The piece closes the rear of a hosed-down servo motor and serves as its connection box. Its joint face is the datum. There it meets a housing 114.3 mm across, with flats 78 mm wide, a 101.94 mm spigot 7 mm long whose O-ring is 103 mm across before fitting, M5 threads at (±49.6, ±31), and a 3 mm dowel that stands out 4 mm at (51.5, 23.5), with x to the right as seen from the rear and y up. The cover encloses 230 V wiring and is earthed through this joint, metal to metal.

Plugs and wire loops fill a 94 mm circle to 43 mm behind the joint. Two fittings enter from above. The power gland has a 3/4-14 straight pipe thread, a 33.3 mm sealing ring and a nut 41 mm over the corners, and is tightened to 20 N m. The signal receptacle has a 1/2-14 straight thread, a 27.5 mm ring and a hexagon 29 mm over the corners, tightened to 12 N m. Behind the joint there is room for 90 mm. The maker needs 1,000 a year.

Both fittings need a flat seat and deep threads, which a thin cap would lack. I saw the cover from solid 6063-T6 extrusion with the housing's outline and bore it out, then paint it with the joint face, the register and both entry threads masked: the cover is earthed through the joint, and the fittings through their threads. The cover is 52 mm long.

The room inside is 96 mm across and 46 mm deep, which clears the wires and leaves a 6 mm end wall. Under the top flat the wall is at least 9.5 mm thick where the entries pass, enough for five turns of thread.

The entries stand 19.5 mm to one side of the middle and 23.5 mm to the other, 25 mm behind the joint. Both sealing rings then lie wholly on the 78 mm flat, and about 8 mm stays free between the gland's nut and the receptacle's hexagon.

The mouth is a 102 mm register with a ramp opening to 103.2 mm, so the O-ring slides in uncut. Four long M5 screws pass through, outside the seal.

The model, in FreeCAD:

```python
"""Rear cover."""

import math
import FreeCAD as App
import Part
from FreeCAD import Vector

EDGE = 0.3  # broken edge
FLANGE_T = 13
SCREW_HOLE = 5.5
SCREW_BORE = 9.5
SCREW_SINK = 5.7
SPIGOT_L = 7
DOWEL_AT = (51.5, 23.5)
DOWEL_L = 10
DOWEL_IN = 6
DOWEL_HOLE = 3.2
BODY, FLAT, RELIEF_R, CORNER_R = 114.3, 78, 8, 0.5
TUBE_L, HOUSING_L, COVER_L = 208, 57, 52
HOUSING_Z = FLANGE_T + TUBE_L
COVER_Z = HOUSING_Z + HOUSING_L
FRONT_REGISTER = 102
RAMP_L, RAMP_H = 1.2, 0.6  # lead-in for the O-rings
DOWEL_ROOM = DOWEL_L - DOWEL_IN + 1
TIE_A, TIE_B = 31, 49.6  # screws of rear housing and cover
ROOM_D, COVER_WALL = 96, 6
COVER_REGISTER, COVER_REGISTER_L = FRONT_REGISTER, SPIGOT_L + 1  # takes the O-ring on the housing's spigot
ENTRY_Z = 303
GLAND_X, GLAND_THREAD = -19.5, 26.26
RECEPTACLE_X, RECEPTACLE_THREAD = 23.5, 20.95
HOUSING_SCREWS = [(i * TIE_A, j * TIE_B) for i, j in ((1, 1), (-1, 1), (-1, -1), (1, -1))]
COVER_SCREWS = [(y, x) for x, y in HOUSING_SCREWS]


def round_step(d, start, end, at=(0, 0)):
    """A cylinder along Z."""
    return Part.makeCylinder(d / 2, end - start, Vector(at[0], at[1], start))


def taper(d_start, d_end, start, end, at=(0, 0)):
    return Part.makeCone(d_start / 2, d_end / 2, end - start, Vector(at[0], at[1], start))


def blind_hole(at, d, depth):
    """The tools for a chamfered hole that goes up from the face at z = 0."""
    return [
        round_step(d, 0, depth, at),
        taper(d, 0, depth, depth + 0.18 * d, at),
        taper(d + 2 * EDGE, d, 0, EDGE, at),
    ]


def upright_edges(shape, r_min, r_max):
    """The edges along Z whose distance from the axis is in that range."""
    return [
        e for e in shape.Edges
        if e.BoundBox.ZLength > COVER_L - 0.01
        and r_min < math.hypot(e.CenterOfMass.x, e.CenterOfMass.y) < r_max
    ]


def body(length):
    """The extruded outline: a square with four corner reliefs that let a spanner reach the mounting bolts."""
    wide = Part.makeBox(BODY, FLAT, length, Vector(-BODY / 2, -FLAT / 2, 0))
    tall = Part.makeBox(FLAT, BODY, length, Vector(-FLAT / 2, -BODY / 2, 0))
    block = wide.fuse(tall).removeSplitter()
    inner = math.hypot(FLAT, FLAT) / 2
    outer = math.hypot(BODY, FLAT) / 2
    block = block.makeFillet(RELIEF_R, upright_edges(block, inner - 0.01, inner + 0.01))
    return block.makeFillet(CORNER_R, upright_edges(block, outer - 0.01, outer + 0.01))


cover = body(COVER_L)
cover = cover.makeChamfer(EDGE, [e for e in cover.Edges if e.BoundBox.ZLength < 0.01])

cuts = [
    round_step(COVER_REGISTER, 0, COVER_REGISTER_L),
    round_step(ROOM_D, 0, COVER_L - COVER_WALL),
    taper(COVER_REGISTER + 2 * RAMP_H, COVER_REGISTER, 0, RAMP_L),
]
for at in COVER_SCREWS:
    cuts.append(round_step(SCREW_HOLE, 0, COVER_L, at))
    cuts.append(round_step(SCREW_BORE, COVER_L - SCREW_SINK, COVER_L, at))
cuts += blind_hole(DOWEL_AT, DOWEL_HOLE, DOWEL_ROOM)
for x, d in ((GLAND_X, GLAND_THREAD), (RECEPTACLE_X, RECEPTACLE_THREAD)):
    entry = Vector(x, BODY / 2, ENTRY_Z - COVER_Z)
    inward = Vector(0, -1, 0)
    cuts.append(Part.makeCylinder(d / 2, BODY / 4, entry, inward))
    cuts.append(Part.makeCone(d / 2 + EDGE, d / 2, EDGE, entry, inward))

for tool in cuts:
    cover = cover.cut(tool)

result = cover.removeSplitter()
Part.show(result)
```
